Two of a cooler's sprung screws stand well outside its base, and something must carry their load inwards between the heat pipes. Datum: top of the mounting plate, at its centre; the screws lie along x.

- Plate: 1.5 mm steel, backed by the base to x = ±17.75. Two M3 screws at x = ±9 hold this part down.
- Sprung screws: 5 mm shanks at x = ±42.
- Springs: 10 mm outside, 1.6 mm wire, standing 4.8 mm above the plate and pushing down with 153 N each.
- A 7 mm clip on each shank pulls up from below with 41 N when the screw is loose. It needs a flat seat.
- Room: pipes pass 5.65 mm from the centre line on both sides. Memory modules begin at x = ±55.
- Quantity: 20,000 a year.

Width is the problem: 11.3 mm between the pipes, with 153 N acting 24 mm beyond the base's edge. A flat 1.5 mm strip would see over 900 MPa. I fold the sheet into an inverted channel, 10.6 mm wide and 4.8 mm high, which brings the stress to about 260 MPa at the base's edge and about 285 MPa at the M3 holes if those screws give no help.

It is pressed from DC01, soft enough to bend to a 0.75 mm inside radius. That tight bend keeps a flat 6.1 mm wide on top. The springs still bear on only about half their ring, so the bar is case hardened after forming, for their pressure and for the bending stress, then nickel plated and at once baked at about 190 °C, as hydrogen from the plating could crack the hard case under the springs' steady load.

Under the web the flat is also 6.1 mm wide, too narrow for a 7 mm clip, so a 7.4 mm seat is coined round each 5.3 mm screw hole. The bar is 96 mm long, 6 mm past each screw's axis. It clears the pipes by 0.35 mm a side, but the play in its M3 holes would let it swing almost 0.8 mm there, so a jig must hold it midway between the pipes while those screws are tightened.

The part in OpenSCAD (millimetres):

```openscad
// Cross bar.

$fn = 96;

BAR_SCREWS = [[-9, 0], [9, 0]];
M3_CLEAR = 3.4;
SHEET = 1.5;
BAR_X = 96;
BAR_Y = 10.6;
BAR_H = 4.8;
BAR_R = 0.5 * SHEET;
CLIP_SEAT_D = 7.4;  // coined flat under the web
MIDDLE_X = 42;
MIDDLES = [[-MIDDLE_X, 0], [MIDDLE_X, 0]];
SHANK_HOLE = 5.3;
eps = 0.01;

// Block along x with both upper edges rounded, reaching below z = 0 by "below".
module rounded_block(length, width, height, radius, below = 0) {
    hull() {
        translate([-length / 2, -width / 2, -below])
            cube([length, width, height - radius + below]);
        for (side = [-1, 1])
            translate([0, side * (width / 2 - radius), height - radius])
                rotate([0, 90, 0])
                    cylinder(r = radius, h = length, center = true);
    }
}

// Sheet with both edges bent down, standing on them.
module channel(length, width, height, thickness, radius) {
    difference() {
        rounded_block(length, width, height, radius + thickness);
        rounded_block(length + 2 * eps, width - 2 * thickness, height - thickness, radius, below = eps);
    }
}

module seats() {
    for (p = MIDDLES)
        translate([p[0], p[1], -eps])
            cylinder(d = CLIP_SEAT_D, h = BAR_H - SHEET + eps);
}

module holes(points, diameter) {
    for (p = points)
        translate([p[0], p[1], -eps])
            cylinder(d = diameter, h = BAR_H + 2 * eps);
}

module bar() {
    difference() {
        channel(BAR_X, BAR_Y, BAR_H, SHEET, BAR_R);
        holes(BAR_SCREWS, M3_CLEAR);
        holes(MIDDLES, SHANK_HOLE);
        seats();
    }
}

bar();
```
